Datum: middle of the case's top.
- Covers two hatches in the top of a side case that holds 400 V switchgear.
- Case top: 2,000 x 250 mm, 1.0 mm steel, flat.
- Hatches: 900 x 180 mm each, centred at x ±475. Cables are coupled and the case is lifted through them, so the cover comes off on site.
- Held by 4.2 mm tapping screws into the case top; must be earthed through them.
- No load but its own weight; nobody stands on it.
- Indoors, dusted now and then.
- 400 a year.

One flat lid closes both hatches, which saves a second part and a joint between them. At 1,910 x 230 mm it laps the openings by 30 mm at the ends and 25 mm along the sides, and stays inside the case's outline.

Twelve 4.5 mm holes run in two rows along the long edges, 377 mm apart. They sit 12 mm from the lid's edge and 13 mm from the hatch, so the screws bite in sound metal.

With no load, 1.0 mm DC01 will do, and the case top below keeps it flat. It is laser-cut with 5 mm corner radii and powder-coated. A bare ring under each screw head makes the earth contact.

The model, in build123d:

```python
"""Case lid."""

from build123d import *

SHEET = 1.0
CLEAR = {3: 3.4, 4: 4.5, 5: 5.5, 6: 6.6, 8: 9, 10: 12}  # clearance holes
CORNER = 5  # radius at the corners of flat lids and plates


def grid(xs, ys):
    return [(x, y) for x in xs for y in ys]


def row(pitch, count, middle=0):
    return [middle + pitch * (k - (count - 1) / 2) for k in range(count)]


def border(size, counts=(2, 2), middle=(0, 0)):
    """Evenly spaced spots round a rectangle."""
    xs, ys = (row(s / (n - 1), n, m) for s, n, m in zip(size, counts, middle))
    return [(x, y) for x, y in grid(xs, ys) if x in (xs[0], xs[-1]) or y in (ys[0], ys[-1])]


def grown(size, by):
    return size[0] + 2 * by, size[1] + 2 * by


LID = (1910, 230)
LID_SCREWS = border(grown(LID, -12), (6, 2))
MIDDLE = [(0, 0)]


def oblongs(size, spots, corner):
    with BuildSketch() as outline:
        with Locations(*spots):
            RectangleRounded(*size, corner) if corner else Rectangle(*size)
    return outline.sketch


def blank(size, t, corner=0, at=(0, 0), z=0):
    extrude(Plane.XY.offset(z) * oblongs(size, [at], corner), t)


def holes(d, spots=MIDDLE, on=Plane.XY, reach=5):
    with Locations(*[on.location * Pos(*spot) for spot in spots]):
        Cylinder(d / 2, 2 * reach, mode=Mode.SUBTRACT)


with BuildPart() as lid:
    blank(LID, SHEET, CORNER)
    holes(CLEAR[4], LID_SCREWS)

result = lid.part
```
